This is the left roof member over the battery bay of an outdoor mower, running rearward from the roof ridge (datum) and falling at 10.8° to end flush with an upright rear face 460 mm behind the ridge, measured level. At the ridge it meets a 30 mm square front member that falls forward at 13.6°, and near its rear end it rests on a 30 mm square post. Measured down the slope and 15 mm below the roof surface, M6 screws enter its outer (left) face at 12, 114, 245, 373 and 458 mm for a side panel and its inner face at 50 mm for a roof panel, a lug being welded to that face at 316 mm; it shares about 8 kg of covers with three other members, sees constant engine vibration, and 400 are needed a year.

With only a few kilograms to carry, what matters is clean joints and threads that survive panels coming off often. A 30 × 30 × 1.5 mm tube in S235 matches the front member and the post, so all faces run flush and the welds are simple.

The two roof slopes differ by 24.4°. Each member is cut at half of that, 12.2°, so the two sawn outlines match. The rear end is cut at 10.8°, which makes it upright once the tube is sloped. Length along the middle is 468 mm.

A 1.5 mm wall would hold barely one and a half turns of an M6 thread, so the screws go into steel rivet nuts in 9 mm holes. Each hole goes through one wall only: five outside, one inside. That makes the beam left-handed.

It is sawn and drilled, with no other work, and coated with the welded frame.

The part in OpenSCAD (millimetres):

```openscad
// Left rear beam. X runs down the slope, and the origin is on the tube's middle line, 15 mm below the ridge, square to the slope.

$fn = 96;

LEFT = -1;
RIGHT = 1;
POST = 30;
POST_WALL = 1.5;
TUBE_R = 3;
RIVET_NUT_HOLE = 9;
REAR_X = 480;
RIDGE_X = 20;
FRONT_PITCH = 13.6;
REAR_PITCH = 10.8;
REAR_RUN = (REAR_X - RIDGE_X) / cos(REAR_PITCH);
RIDGE_MITRE = (FRONT_PITCH + REAR_PITCH) / 2;
RIDGE_SCREWS = [-78, 50];
PANEL_REAR_SCREWS = [12, 114, 245, 373, 458];  // the first stands clear of the ridge's mitre

module rounded_rectangle(w, h, r) {
    offset(r = r) square([w - 2 * r, h - 2 * r], center = true);
}

// Rectangular tube along X; span is [from, to, bevel, bevel].
module tube(span, w, h, wall) {
    start = span[0];
    end = span[1];
    lean = [h * tan(span[2]), h * tan(span[3])];

    intersection() {
        translate([start - h, 0, 0])
            rotate([90, 0, 90])
                linear_extrude(end - start + 2 * h)
                    difference() {
                        rounded_rectangle(w, h, TUBE_R);
                        rounded_rectangle(w - 2 * wall, h - 2 * wall, TUBE_R - wall);
                    }
        // side view with the bevelled ends
        rotate([90, 0, 0])
            linear_extrude(2 * w, center = true)
                polygon([
                    [start - lean[0], -h],
                    [end - lean[1], -h],
                    [end + lean[1], h],
                    [start + lean[0], h]
                ]);
    }
}

// Holes through one side wall
module side_holes(places, side) {
    for (x = places)
        translate([x, 0, 0])
            rotate([-90 * side, 0, 0])
                cylinder(d = RIVET_NUT_HOLE, h = POST);
}

REAR_BEAM_SPAN = [
    POST / 2 * tan(RIDGE_MITRE),
    REAR_RUN + POST / 2 * tan(REAR_PITCH),
    -RIDGE_MITRE,
    -REAR_PITCH
];

module left_rear_beam() {
    difference() {
        tube(REAR_BEAM_SPAN, POST, POST, POST_WALL);
        side_holes([RIDGE_SCREWS[1]], RIGHT);
        side_holes(PANEL_REAR_SCREWS, LEFT);
    }
}

left_rear_beam();
```
